Needed 100,000 times a year, this wheel carries motion from a brass motor pinion (10 teeth, module 0.5, shift +0.4) 12.25 mm to one side of its axis to a nylon wheel (32 teeth, shift +0.15) 17.62 mm away on the opposite side. Heights count from the plane on which the product stands: the nylon wheel's teeth lie from 2.7 to 5.4 mm, a fixed 2 mm steel pin runs up the axis between two bosses 4.6 mm across with faces at 2.35 and 6.45, and the floor below lies at 1.9. The motor's nose, 8 mm across on the pinion's axis, reaches down to 6.0, over the rim of this wheel. This wheel turns at up to 4,200 rpm both ways in grease, with 6 N at each mesh when the motor stalls.

At module 0.5 a centre distance of 12.25 mm makes 49 teeth in all, so this wheel has 39, with a shift of -0.4 to match the pinion. The teeth are thinned by 0.12 mm for backlash. Acetal suits both brass and nylon as a partner and moulds to shape.

The meshes lie on opposite sides, so their forces add up on the pin: 12 N / (2 x 3.8 mm) = 1.6 MPa at stall.

The hub is 3.8 mm long, more than the 2.7 mm of the teeth, to limit tilt. The hub keeps 0.15 mm of float at each boss. The bore is 2.1 mm. With 0.1 mm of play over the 3.65 mm of bore above its lead-in, the wheel can tilt until the hub's edge, 2.3 mm out, meets a boss: the rim then drops or rises 0.15 + (10 - 2.3) x 0.1 / 3.65 = 0.36 mm. The floor is 0.8 mm away, but the motor's nose only 0.6 mm, which leaves 0.24 mm there. With a 2.2 mm bore the rim could rise 0.57 mm, and the 0.03 mm then left is less than mouldings vary. A 1.3 mm web and a 1.2 mm rim under the roots keep the walls even, so that the wheel shrinks round.

The part in build123d (millimetres):

```python
"""Large idler."""

import math
from build123d import *

LEAD_IN = 0.3
LARGE_IDLER = (0.5, 39, -0.4, 0.12)
PRESSURE_ANGLE = 20
LOW_LEVEL = (2.7, 5.4)  # bottom and top of the teeth
WEB, WEB_FILLET, HUB_FILLET = 1.3, 0.4, 0.15
RIM = 1.2  # under the roots of the teeth


def involute(angle):
    return math.tan(angle) - angle


PIN_D = 2
PIN_PLAY = 0.1  # with 0.2 the rim could tilt up to the motor's nose
PIN_LEAD_IN = 0.15
PIN_BOSS_D = 4.6
LARGE_IDLER_HUB = (2.5, 6.3)  # its bore spans its teeth


def level(z):
    return Plane.XY.offset(z)


def rod(at, d, z0, z1, taper=0):
    """Round boss or hole from z0 to z1, d across at z0."""
    with BuildPart() as round_body:
        with BuildSketch(level(z0)), Locations(at):
            Circle(d / 2)
        extrude(amount=z1 - z0, taper=taper)
    return round_body.part


def lead_in(at, d, z, way, size=LEAD_IN):
    """Chamfer at the mouth of a hole that runs up (way 1) or down (way -1) from z."""
    return rod(at, d + 2 * size, z, z + way * size, taper=45)


def rectangle(x0, x1, y0, y1):
    return [(x0, y0), (x1, y0), (x1, y1), (x0, y1)]


def root_r(gear):
    module, teeth, shift, _ = gear
    return module * (teeth / 2 - 1.25 + shift)


def tip_r(gear):
    module, teeth, shift, _ = gear
    return module * (teeth / 2 + 1 + shift)


def toothed(gear, z, inset=0):
    """Outline of an involute spur gear at height z, with a tooth on +x; inset draws it in for draft."""
    module, teeth, shift, thinning = gear
    alpha = math.radians(PRESSURE_ANGLE)
    pitch, root, tip = module * teeth / 2, root_r(gear) - inset, tip_r(gear) - inset
    base = pitch * math.cos(alpha)
    thick = module * (math.pi / 2 + 2 * shift * math.tan(alpha)) - thinning - 2 * inset / math.cos(alpha)
    foot = root + module / 4  # the mate's tips stay above the round root
    start = max(base, foot)

    def point(r, side, k):
        roll = math.acos(min(base / r, 1))
        turn = 2 * math.pi * k / teeth + side * (thick / (2 * pitch) + involute(alpha) - involute(roll))
        return r * math.cos(turn), r * math.sin(turn)

    with BuildSketch(level(z)) as outline:
        with BuildLine():
            for k in range(teeth):
                for side in (-1, 1):
                    Spline(*[point(start + (tip - start) * f, side, k) for f in (0, 0.15, 0.5, 1)])
                    if start > foot:
                        Line(point(foot, side, k), point(start, side, k))
                RadiusArc(point(tip, -1, k), point(tip, 1, k), -tip)
                ThreePointArc(point(foot, 1, k), point(root, 0, k + 0.5), point(foot, -1, k + 1))
        make_face()
    return outline.sketch


def coring(inner, outer, mouth, floor, hub_r=WEB_FILLET):
    """Ring groove between hub and rim that leaves the web."""
    with BuildPart() as groove:
        with BuildSketch(Plane.XZ) as section:
            Polygon(*rectangle(inner, outer, *sorted((mouth, floor))), align=None)
            fillet(section.vertices().sort_by_distance((outer, floor))[0], WEB_FILLET)
            fillet(section.vertices().sort_by_distance((inner, floor))[0], hub_r)
        revolve(axis=Axis.Z)
    return groove.part


def pin_wheel(gear, hub):
    """Wheel of the low level: rim, web on top, and a hub that stands on its boss."""
    with BuildPart() as wheel:
        extrude(toothed(gear, LOW_LEVEL[0]), amount=LOW_LEVEL[1] - LOW_LEVEL[0])
        add(rod((0, 0), PIN_BOSS_D, *LOW_LEVEL), mode=Mode.SUBTRACT)
        add(rod((0, 0), PIN_BOSS_D, *hub))
        add(coring(PIN_BOSS_D / 2, root_r(gear) - RIM, LOW_LEVEL[0], LOW_LEVEL[1] - WEB, HUB_FILLET), mode=Mode.SUBTRACT)
    return wheel.part


def pin_bore(span):
    with BuildPart() as bore:
        add(rod((0, 0), PIN_D + PIN_PLAY, *span))
        add(lead_in((0, 0), PIN_D + PIN_PLAY, span[0], 1, PIN_LEAD_IN))
    return bore.part


with BuildPart() as gear:
    add(pin_wheel(LARGE_IDLER, LARGE_IDLER_HUB))
    add(pin_bore(LARGE_IDLER_HUB), mode=Mode.SUBTRACT)

result = gear.part
```
